This panel closes the rear of a speaker box and frames the opening for a slide-in electronics chassis. All positions are from the middle of the shell's rear opening, 381 wide and 318 high. Strips 22 mm wide run up both sides and along the bottom to carry it. Inside them, two upright 9 mm walls have their inner faces at ±159.5, and between these a sloping wall meets the panel from 47 mm below the middle downward. Panel and walls must seal the speaker's air. The chassis needs the full width between the walls. Its 2 mm rear plate covers everything from the top to 47 below the middle. It is screwed at ±179.5 across, at heights 111, 37 and −37, and at −100, 0 and 100 across at height −37. A hard lift puts 60 N on these screws. 3,000 a year.

I make it a U of 12 mm plywood, 380 by 317, which leaves 0.5 mm of play all round for fitting and glue.

The notch is 319 wide, the full space between the walls, and its floor lies 23 mm below the middle. That leaves legs 30.5 mm wide, which cover the 9 mm walls and almost all of the 22 mm strips, so there is a glued seat along each. The chassis plate laps the notch's floor by 24 mm.

Twelve 4.5 mm clearance holes take screws into the strips: eight up the sides, four along the bottom. The upper six side holes also serve the chassis plate. The three middle fixings have no strip behind them, so they get 2.5 mm pilots in the plywood itself. They sit above the sloping wall, where a through hole opens into the chassis space and cannot leak the speaker's air.

Every cut goes right through, so the router works from one side. The notch's inner corners have an 8 mm radius. It is varnished.

CAD program (CadQuery, mm):

```python
"""Back."""

import cadquery as cq

WIDTH = 419
HEIGHT = 356
BOARD = 18
PROUD = 1
WALL = BOARD + PROUD
INNER_W = WIDTH - 2 * WALL
INNER_H = HEIGHT - 2 * WALL
CLEAT_W = 22
PILOT, CLEAR, PLAY = 2.5, 4.5, 0.5  # holes for 3.5 mm screws; play of the panels in the shell
LONG_PITCH, UPRIGHT_PITCH = 84, 74  # four screws in each strip
CLEAT_X, CLEAT_Z = (INNER_W - CLEAT_W) / 2, (INNER_H - CLEAT_W) / 2
BACK_T = 12
PARTITION_W = INNER_W - 2 * CLEAT_W
PARTITION_T = 9
COMPARTMENT_W = PARTITION_W - 2 * PARTITION_T
PLATE_H = 206
PLATE_LAP = 24
HEM_PITCH = 100
LONG_HOLES, UPRIGHT_HOLES = ([(k - 1.5) * pitch for k in range(4)] for pitch in (LONG_PITCH, UPRIGHT_PITCH))
SIDE_SCREWS = [(s * CLEAT_X, z) for z in UPRIGHT_HOLES for s in (-1, 1)]
BAFFLE_SCREWS = [(x, s * CLEAT_Z) for s in (-1, 1) for x in LONG_HOLES] + SIDE_SCREWS
BACK_SCREWS = BAFFLE_SCREWS[:4] + SIDE_SCREWS
PANEL_Z = INNER_H / 2  # above the cabinet's middle
BACK_NOTCH_Z = PANEL_Z - PLATE_H + PLATE_LAP
HEM_SCREWS = [(x, UPRIGHT_HOLES[1]) for x in (-HEM_PITCH, 0, HEM_PITCH)]

notch = (
    cq.Workplane("XY", origin=(0, PANEL_Z, 0))
    .rect(COMPARTMENT_W, 2 * (PANEL_Z - BACK_NOTCH_Z))
    .extrude(BACK_T)
    .edges("|Z")
    .fillet(8)
)

result = (
    cq.Workplane("XY")
    .rect(INNER_W - 2 * PLAY, INNER_H - 2 * PLAY)
    .extrude(BACK_T)
    .cut(notch)
    .faces(">Z")
    .workplane(origin=(0, 0, 0))
    .pushPoints(BACK_SCREWS)
    .hole(CLEAR)
    .pushPoints(HEM_SCREWS)
    .hole(PILOT)
)
```
